The last gear of a robot's forearm drive turns the forearm's spindle with up to 560 N m and also supports a 25 mm hollow shaft that runs through it. From the spindle's end face toward the motors, the pinion (module 1.5, 14 teeth, +0.4 shift, 98.25 mm away) spans 5 to 38 mm, the shaft's 47 mm bearing 25 to 37 mm and its 40 mm oil seal 16 to 23 mm; the spindle has a 56 mm bore for centring and room for screws on a 73 mm circle, and a 90 × 100 mm shim round its end must be pressed against a bearing. The housing leaves a 184 mm circle, and only 125 mm within 4 mm of the spindle's face; it all runs in oil, and 2,000 wheels are needed yearly.

At 98.25 mm centres a 14-tooth pinion needs a 117-tooth wheel. The −0.4 shift answers the pinion's +0.4 and keeps the tip at 177.3 mm, inside the housing. The peak puts 560 / 0.08775 m = 6.4 kN on the 30 mm wide teeth, so I hob them in 16MnCr5 and case-harden them.

A 100 mm hub reaches through the housing's narrow part. Its face clamps the shim as well as the spindle.

A ground 55.97 mm pilot centres the wheel. Eight M8 screws carry the torque by friction: 8 × 28 kN × 0.1 × 36.5 mm = 820 N m. A 6 mm pin hole on the same circle sets the angle.

The bore steps from 47 to 40 to 34 mm for bearing, seal and shaft. The bearing's seat is 2 mm longer than the bearing, so the shaft can float. Pilot and seat are ground true to the pitch circle.

The model, in CadQuery:

```python
"""Wheel 4. The gear's axis is z, the spindle's end face lies at z = 204, and the motors lie toward -z."""

import math
import cadquery as cq

LEAD_IN = 0.5
BACKLASH = 0.03  # each tooth is thinned by this part of its module: at module 1.5 a pair may close by 0.12, of which fits and quench take 0.11 at worst
SNUG = 0.03  # play of a ground pilot, or of a seat that takes retaining compound


def polar(radius, angle):
    return radius * math.cos(math.radians(angle)), radius * math.sin(math.radians(angle))


POSE = (124.5, 0, 40, 28, -79, -20)
MODULE, COUNT, START, END, SHIFT = 1.5, 117, 167, 197, -0.4
TIP = MODULE * (COUNT + 2 + 2 * SHIFT) / 2
LAY_ANGLE = 42
SPINDLE_START = 204
PILOT, PILOT_END = (56 - SNUG) / 2, 209
WHEEL_4_FACE = cq.Plane((0, 0, START), (*polar(1, LAY_ANGLE - POSE[3]), 0), (0, 0, -1))  # in the pose drawn, the large wheel on the pinion's shaft lies between two of these screws and leaves their way in free


def half_tooth(module, count, radius, shift=0, thin=BACKLASH):
    """Half the angle that a 20 degree involute tooth spans at a radius."""
    pressure = math.radians(20)
    there = math.acos(min(1, module * count / 2 * math.cos(pressure) / radius))
    thick = math.pi / 2 + 2 * shift * math.tan(pressure) - thin
    return math.degrees(thick / count + math.tan(pressure) - pressure - math.tan(there) + there)


def tooth_gaps():
    """The gaps of a spur gear, joined by a ring outside its blank; a tooth lies on +x."""
    root = TIP - 2.25 * MODULE
    radii = [root, (root + TIP) / 2, TIP + 0.05 * MODULE]
    angles = [half_tooth(MODULE, COUNT, r, SHIFT) for r in radii]
    pitch = 360 / COUNT
    gaps = cq.Workplane("XY", origin=(0, 0, START)).circle(TIP + MODULE).moveTo(*polar(root, -angles[0]))
    for k in range(COUNT):
        middle = k * pitch
        gaps = (
            gaps.threePointArc(polar(radii[1], middle - angles[1]), polar(radii[2], middle - angles[2]))
            .lineTo(*polar(radii[2], middle + angles[2]))
            .threePointArc(polar(radii[1], middle + angles[1]), polar(root, middle + angles[0]))
            .lineTo(*polar(root, middle + pitch - angles[0]))
        )
    return gaps.close().extrude(END - START)


outside = [
    (TIP - LEAD_IN, START),
    (TIP, START + LEAD_IN),
    (TIP, END - LEAD_IN),
    (TIP - LEAD_IN, END),
    (50, END),
    (50, SPINDLE_START - LEAD_IN),
    (50 - LEAD_IN, SPINDLE_START),
    (PILOT, SPINDLE_START),
    (PILOT, PILOT_END - LEAD_IN),
    (PILOT - LEAD_IN, PILOT_END),
]
bore = [
    (23.5 + LEAD_IN, START),
    (23.5, START + LEAD_IN),
    (23.5, 181),
    (20 + LEAD_IN, 181),
    (20, 181 + LEAD_IN),
    (20, 188),
    (17 + LEAD_IN, 188),
    (17, 188 + LEAD_IN),
    (17, PILOT_END - LEAD_IN),
    (17 + LEAD_IN, PILOT_END),
]

wheel = cq.Workplane("XZ").polyline(outside + bore[::-1]).close().revolve(360, (0, 0, 0), (0, 1, 0))

# screws and dowel
wheel = (
    wheel.copyWorkplane(cq.Workplane(WHEEL_4_FACE))
    .polarArray(36.5, 22.5, 360, 8)
    .cboreHole(9, 14, 7)
    .copyWorkplane(cq.Workplane(WHEEL_4_FACE))
    .pushPoints([(36.5, 0)])
    .hole(6)
)

result = wheel.cut(tooth_gaps())
```
